A flat-sided metal band holds the wearer's thigh in a leg brace, and this piece keeps it 9 mm away from the brace's upright round tube, which is 22 mm in diameter. An M4 screw runs square through band, piece and tube wall into a thread inside the tube; a second, equal place lies 75 mm higher, and the two share up to 200 N fore and aft. Twelve are needed a year, for use indoors.

The screw clamps a flat face to a round one, so the piece is a small block with one flat end and one end hollowed to the tube's 11 mm radius. The hollow seats it squarely and keeps it from turning about the screw. It also spreads the clamping over the tube instead of a line.

The block is 14 × 14 mm. It measures 9 mm through the middle of the hollow, and its edges reach 2 mm further round the tube, so about 12.6 mm of its width bears. A 4.5 mm hole clears the screw.

The clamped joint carries its 100 N share by friction, so plain 6061 is enough. I mill it from bar and drill it in a jig.

The model, in CadQuery:

```python
"""Long spacer. Flat against the band at x = 0, and hollow against the outer tube"""

import cadquery as cq

CLEAR = {3: 3.4, 4: 4.5, 5: 5.5, 6: 6.6}
THIGH_TUBE_D = 22
LONG_SPACER = 9
SPACER = (14, 14)
SPACER_SEAT = 2

tube = (
    cq.Workplane("XY")
    .center(LONG_SPACER + THIGH_TUBE_D / 2, 0)
    .circle(THIGH_TUBE_D / 2)
    .extrude(SPACER[1], both=True)
)

spacer = (
    cq.Workplane("XY")
    .box(LONG_SPACER + SPACER_SEAT, SPACER[0], SPACER[1], centered=(False, True, True))
    .cut(tube)
    .faces("<X")
    .workplane(origin=(0, 0, 0))
    .hole(CLEAR[4])
)

result = spacer
```
